Between a small gear motor and the gear that drives a hatch panel sits a hub on which the gear can slip. From the motor's face, the shaft is 8 mm thick and 24 mm long with a flat 1 mm deep from 3 mm onward, and the motor's bracket takes up the first 2 mm. The hub has to back a bronze washer (12.2 by 24 mm, from 14.5 to 15.5 mm), centre the gear's 12.1 mm bore up to 19 mm, drive a 1 mm plate whose hole has flats 11.2 mm apart, and take a disc spring and an M12 × 1 nut ending at 24.75 mm, while a panel passes at 25.5 mm. The stack is clamped with 450 N and slips at 0.9 N m; the place gets wet, and 200 are needed each year.

All the faces share one axis, so the hub is turned in one piece from stainless 303, which cuts cleanly and does not rust.

- A flange 24 mm across, from 5 to 14.5 mm, backs the whole washer. It is long enough for a radial M4 set screw, which bears on the shaft's flat.
- A 12 mm barrel then runs to 25 mm, 0.5 mm short of the panel. It centres gear and spring and takes the nut.
- Two flats 11 mm apart, milled from 18.5 mm to the end, drive the plate. Slip then stays on the bronze faces, and nothing rubs on the spring or loosens the nut.

The bore is 8.02 mm, a close sliding fit. About 1.4 mm of wall remains under the thread; 450 N on that 41 mm² ring is 11 MPa.

The part in CadQuery (millimetres):

```python
"""Clutch hub."""

import cadquery as cq

SIDES = (-1, 1)
LEAD_IN = 0.5

WORM_SHAFT = 8
HATCH_Y = 87.5
GUIDE = 12
PANEL_T = 8
PANEL_Y = HATCH_Y - GUIDE / 2
RACK_WIDE = 10
RACK_Y = PANEL_Y - PANEL_T / 2 - RACK_WIDE
BRACKET_Y = 52
PINION_FACE = (RACK_Y - BRACKET_Y, RACK_Y - BRACKET_Y + RACK_WIDE - 0.5)
CLUTCH_D = 24
CLUTCH_BARREL = 12
CLUTCH_FLATS = 11
CLUTCH_T = 1
CLUTCH_Z = (5, PINION_FACE[0] - CLUTCH_T)
PINION_WEB = PINION_FACE[0] + 3.5
CLUTCH_SCREW = (0, 0, 10)


def make_clutch_hub():
    (back, shoulder), end, bore = CLUTCH_Z, PINION_FACE[1], WORM_SHAFT + 0.02
    section = [
        (bore / 2, back + LEAD_IN),
        (bore / 2 + LEAD_IN, back),
        (CLUTCH_D / 2, back),
        (CLUTCH_D / 2, shoulder),
        (CLUTCH_BARREL / 2, shoulder),
        (CLUTCH_BARREL / 2, end - LEAD_IN),
        (CLUTCH_BARREL / 2 - 1.5 * LEAD_IN, end),
        (bore / 2, end),
    ]
    hub = cq.Workplane("XZ").polyline(section).close().revolve(360, (0, 0), (0, 1))

    flat_z = PINION_WEB - LEAD_IN
    flat_y = (CLUTCH_FLATS / 2 + CLUTCH_BARREL) / 2
    flats = (
        cq.Workplane("XY", origin=(0, 0, flat_z))
        .pushPoints([(0, side * flat_y) for side in SIDES])
        .rect(2 * CLUTCH_BARREL, CLUTCH_BARREL - CLUTCH_FLATS / 2)
        .extrude(end - flat_z)
    )
    screw = cq.Workplane("YZ", origin=CLUTCH_SCREW).circle(4 / 2).extrude(CLUTCH_D)
    return hub.cut(flats).cut(screw)


result = make_clutch_hub()
```
